Closes the underside of a lifting deck and holds its sheet shell, about 2.5 kN. x is from the centre line, y aft from the deck's front face.
- Two frame beams lie on it: x = ±480 to ±580, y = 80 to 2780.
- Upright brackets, 8 thick, are welded to it and to the beams' outer faces: out to x = ±745, at y = 140, 870, 1880, 2700.
- Between the beams, from y = 180 to 2080, cross tubes and lift parts need the space.
- Shell: outside at x = ±800 and y = 2820; its front is folded under to y = 74.
- Shell screws, M8: x = ±777.5, y = 140, 700, 1260, 1820, 2020, 2720.
- Safety edges below, M5: x = ±727 at y = 127, 612, 1097, 1582, 2067; y = 92 and 2102 at x = ±240, ±720.
- Scanner at (695, 2370): four M6 on a 100 square, two M4 at x ± 24.
- Switch at (692, 2600): body 120 square on top of the plate, neck 58 across through it, four M6 on a 90 square.
- 20 mm cable ways: (695, 2450), (-690, 2220).
- Hands reach the underside.
- 100 a year.

The beams carry the heavy loads, so this can be thin: 3 mm S355, laser-cut in one piece, 1600 wide and 2745 long. One piece keeps all the screw patterns true to each other and leaves no seam for road water.

The plate starts at y = 75, 1 mm behind the shell's fold. The opening is 964 x 1900. Its long edges lie 2 mm under the beams' inner faces, so each beam still rests on 98 mm of plate. The strips left outside are 318 wide and carry the shell's screws near their edge; the brackets stiffen them where they overhang the beams.

Holes for the safety edges are 6 mm for M5 screws, because those screws lie far apart. The switch gets a 60 hole. The lower edges, both outside and round the opening, are broken 0.4 for the hands that reach under.

The model, in FreeCAD:

```python
"""Deck floor."""

import math
import FreeCAD as App
import Part
from FreeCAD import Vector

CLEAR = {3: 3.4, 4: 4.5, 5: 5.5, 6: 6.6, 8: 9, 10: 11, 12: 13.5, 14: 15.5, 16: 17.5, 20: 22, 24: 26}
EDGE_BREAK = 0.4  # ground off the cut edges that a hand meets
PIVOT_Y = 2020
DECK_HALF = 800
BODY_L = 2820
SKIN = 2.5
FLOOR_T = 3
FLOOR_Y0 = 75
SPINE_X = 480
SPINE_Y0 = 80
BEARER_W = 120
BEARER_YS = (240, 850, 1490, PIVOT_Y)
WAY_Y0, WAY_Y1 = BEARER_YS[0] - BEARER_W / 2, PIVOT_Y + BEARER_W / 2
SILL_W = 40
SILL_X = DECK_HALF - SKIN - SILL_W / 2
DECK_SILL, CABINET_SILL = (SPINE_Y0, 1880, 4), (1960, 2780, 2)  # from, to, screws
REAR_LIDAR = (695, 2370)
FLOOR_HOLE, FLOOR_HOLE_AT = 20, (REAR_LIDAR[0], REAR_LIDAR[1] + 80)  # for cables
TRIP_X = 727
TRIP_YS = (92, 2102)
TRIP_WAY = (-690, 2220)
TRIP_Y, SIDE_TRIP_L, END_TRIP_L = sum(TRIP_YS) / 2, 1980, 1480
TRIP_HOLE = 6  # for M5 screws that lie far apart
CAGE_PITCH = 100
ISOLATOR_AT = (692, 2600)
ISOLATOR_HOLE = 60
ISOLATOR_PITCH = 90


def corners(length, width, x=0, y=0):
    return [(x + a * length / 2, y + b * width / 2) for a in (-1, 1) for b in (-1, 1)]


def spaced(first, last, count):
    return [first + (last - first) * k / (count - 1) for k in range(count)]


def bore(shape, d, z0, z1, at=((0, 0),)):
    return shape.cut([Part.makeCylinder(d / 2, z1 - z0, Vector(x, y, z0)) for x, y in at])


def oblong(x0, x1, y0, y1, r, height):
    """A plate with rounded upright corners."""
    box = Part.makeBox(x1 - x0, y1 - y0, height, Vector(x0, y0, 0))
    uprights = [e for e in box.Edges if abs(e.CenterOfMass.z - height / 2) < 1e-4]
    return box.makeFillet(r, uprights)


def trip_screws(length):
    return [(x, 0) for x in spaced(20 - length / 2, length / 2 - 20, 1 + math.ceil(length / 500))]


LIDAR_SCREWS = [(-24, 0), (24, 0)]


def sill_screws(sill):
    return spaced(sill[0] + 60, sill[1] - 60, sill[2])


TRIP_SCREWS = [(hand * TRIP_X, TRIP_Y + a) for hand in (-1, 1) for a, _ in trip_screws(SIDE_TRIP_L)] + [(a, y) for y in TRIP_YS for a, _ in trip_screws(END_TRIP_L)]


def deck_floor_blank():
    floor = oblong(-DECK_HALF, DECK_HALF, FLOOR_Y0, BODY_L, 3, FLOOR_T)
    floor = floor.cut(oblong(-SPINE_X - 2, SPINE_X + 2, WAY_Y0, WAY_Y1, 3, FLOOR_T))
    floor = bore(floor, CLEAR[8], 0, FLOOR_T, [(x, y) for x in (-SILL_X, SILL_X) for y in sill_screws(DECK_SILL) + sill_screws(CABINET_SILL)])
    floor = bore(floor, CLEAR[6], 0, FLOOR_T, corners(CAGE_PITCH, CAGE_PITCH, *REAR_LIDAR))
    floor = bore(floor, CLEAR[4], 0, FLOOR_T, [(REAR_LIDAR[0] + x, REAR_LIDAR[1] + y) for x, y in LIDAR_SCREWS])
    floor = bore(floor, FLOOR_HOLE, 0, FLOOR_T, [FLOOR_HOLE_AT, TRIP_WAY])
    floor = bore(floor, TRIP_HOLE, 0, FLOOR_T, TRIP_SCREWS)
    floor = bore(floor, ISOLATOR_HOLE, 0, FLOOR_T, [ISOLATOR_AT])
    floor = bore(floor, CLEAR[6], 0, FLOOR_T, corners(ISOLATOR_PITCH, ISOLATOR_PITCH, *ISOLATOR_AT))
    return floor


def deck_floor_rims(floor):
    """The underside's edges around the plate and its window, without the round holes."""
    return [e for e in floor.Edges if abs(e.CenterOfMass.z) < 1e-4 and len(e.Vertexes) == 2]


blank = deck_floor_blank()

result = blank.makeChamfer(EDGE_BREAK, deck_floor_rims(blank))
Part.show(result)
```
